A robot vacuum's start button works a small key on a circuit board through a plastic post. The button has more stroke than the key, and something between post and key must absorb the rest.
- Datum: top of the key. The post's flat end is 3.0 mm across and stands 2.35 mm above it at rest.
- The button moves 0.9 mm down to a hard stop. The key closes within 0.3 mm.
- At rest the key must be free of any load.
- The part travels with the post, through a 3.3 mm hole whose lower edge is 1.4 mm above the key.
- Pressing should stay light: no more than about 6 N from this part.
- Indoor use, 200,000 a year.

The key must be free at rest, yet the button has to be able to reach its hard stop without crushing it. I use a plain disc of EPDM rubber, 3 mm across and 2 mm thick, glued to the post's end. It leaves 0.35 mm above the key. Of the 0.9 mm stroke, 0.55 mm then remains; the key takes up to 0.3 mm and the rubber at least 0.25 mm.

That squeezes the disc by at least an eighth. The rubber's modulus is about 4 MPa, but glue and friction keep the disc's faces from spreading. Its shape factor is 3 / (4 × 2) = 0.375, so it acts like 4 × (1 + 2 × 0.375²) = 5.1 MPa. It pushes with 7.1 mm² × 5.1 × 0.125 = 4.5 N, which a key and a finger both accept. A key that closes sooner leaves more to the rubber: 6 N is reached at a squeeze of 0.33 mm, so the key must move at least 0.22 mm. The brief doesn't promise that: a key that closes at 0.1 mm leaves 0.45 mm to the rubber, which then pushes with 7.1 mm² × 5.1 × 0.225 = 8.2 N. So this rubber misses the limit, and must give way to a softer EPDM of about 2 MPa. That halves the forces, to 4.1 N on such a key and 2.3 N on one that takes the full 0.3 mm; the key must therefore close at less than 2.3 N, as a common 1.6 N key does. A thinner disc on a longer post would be stiffer for the same squeeze.

The 3 mm diameter matches the post and passes the 3.3 mm hole. A flat disc needs no mould: it is cut from sheet with a tubular punch, as a steel rule can't be bent to so small a circle.

The part in CadQuery (millimetres):

```python
"""Button tip. Rubber, to take up the stroke that is left when the key has closed.
The origin is on its lower face, 0.35 above the key at rest; z points up to the post."""

import cadquery as cq

TIP_T = 2

result = cq.Workplane("XY").circle(3 / 2).extrude(TIP_T)
```
